Holds a pair of mitre gears that turn a horizontal crank shaft's motion into a vertical lead screw's. The datum is the point where the two axes cross at 90 degrees.

- Mounting face 46.5 mm in front of it, on four M6 screws at ±22 mm across and ±11 mm in height
- Shaft housing, with a 22.05 mm spigot 13 mm long, is pressed in from the front; its end must stand 33.5 mm from the datum
- Lead screw runs in two flanged bushes, 16 mm outside and 5 mm deep, from above and below; the lower flange seats 33.5 mm above the datum
- Cover, 60 mm between its sides, fixed by one M6 screw a side, 26.35 mm forward and 39.85 mm up; its back is 19.7 mm behind the datum
- Lift 600 N along the lead screw
- Gear teeth would bottom at 0.4 mm of error; 300 a year

The mesh depends on two bores being square and at the right distance, so both belong in one piece that is never welded. Aluminium 6061 angle, 63.5 × 63.5 × 12.7 mm, already has the two legs; I saw off 60 mm to fit the cover.

Both bores are drilled and reamed in one clamping of a jig: 22 mm in the upright leg for the housing and 16 mm in the level leg for the bushes. The 12.7 mm thickness takes both 5 mm bushes with a gap between them. It also leaves the housing's spigot 0.3 mm proud, so the shaft's bush seats on the housing.

The level leg is a short cantilever. Where it meets the upright leg, 600 N × 34 mm = 20 Nm gives about 13 MPa. Four 6.6 mm holes take the mounting screws, and M6 threads 12 mm deep in the ends of the level leg hold the cover.

CAD program (FreeCAD, mm):

```python
"""Gear case. From its corner, x runs back to the lead screw and y down to the crank shaft."""

import FreeCAD as App
import Part
from FreeCAD import Vector

INCH = 25.4  # tube, bar and sheet come in inch sizes
PLATE = 6.35
M6_HOLE = 6.6
BEAM_D = 2.5 * INCH
BEAM_FRONT = -22
BEAM_Z = 529
BORE = 12
BUSH_FLANGE = 24
BUSH_T = 3
SPINDLE_BUSH_OD = 16
GEAR_BACK = 30
SHIM = (BORE, BUSH_FLANGE, 0.5)  # on each bush, chosen at assembly: behind a gear it sets the mesh, at a shoulder the float
GEAR_SEAT = GEAR_BACK + SHIM[2] + BUSH_T
THRUST_Z = BEAM_Z + GEAR_SEAT  # the carriage rests on a bush's flange, whose friction helps the thread to hold it
CASE_W, CASE_LEG, CASE_WALL, CASE_BORE = 60, 2.5 * INCH, 0.5 * INCH, 22  # one angle carries both shafts
CASE_FRONT, CASE_TOP = BEAM_FRONT + BEAM_D + PLATE, THRUST_Z + CASE_WALL
CASE_SCREWS = [(x, z) for x in (-22, 22) for z in (-11, 11)]
HOUSING_FRONT = -32
HOUSING_SPIGOT_L = 13
HOUSING_L = CASE_FRONT + HOUSING_SPIGOT_L - HOUSING_FRONT
SCREW_Y = HOUSING_FRONT + HOUSING_L + GEAR_SEAT
COVER_SCREW_Y = 68
COVER_SCREW_Z = THRUST_Z + CASE_WALL / 2
COVER_THREAD_L = 12


def along_x(d, y, z):
    return Part.makeCylinder(d / 2, CASE_WALL, Vector(0, y, z), Vector(1, 0, 0))


def along_y(d, x, z):
    return Part.makeCylinder(d / 2, CASE_WALL, Vector(x, 0, z), Vector(0, 1, 0))


corner = Vector(0, 0, -CASE_W / 2)
case = Part.makeBox(CASE_LEG, CASE_WALL, CASE_W, corner)
case = case.fuse(Part.makeBox(CASE_WALL, CASE_LEG, CASE_W, corner)).removeSplitter()

holes = [
    along_y(SPINDLE_BUSH_OD, SCREW_Y - CASE_FRONT, 0),
    along_x(CASE_BORE, CASE_TOP - BEAM_Z, 0),
]
holes += [along_x(M6_HOLE, CASE_TOP - BEAM_Z + z, x) for x, z in CASE_SCREWS]
for side in (-1, 1):
    end = Vector(COVER_SCREW_Y - CASE_FRONT, CASE_TOP - COVER_SCREW_Z, side * CASE_W / 2)
    inward = Vector(0, 0, -side)
    holes.append(Part.makeCylinder(3, COVER_THREAD_L, end, inward))  # M6
    holes.append(Part.makeCylinder(2.5, COVER_THREAD_L + 2, end, inward))

for hole in holes:
    case = case.cut(hole)

result = case.removeSplitter()
Part.show(result)
```
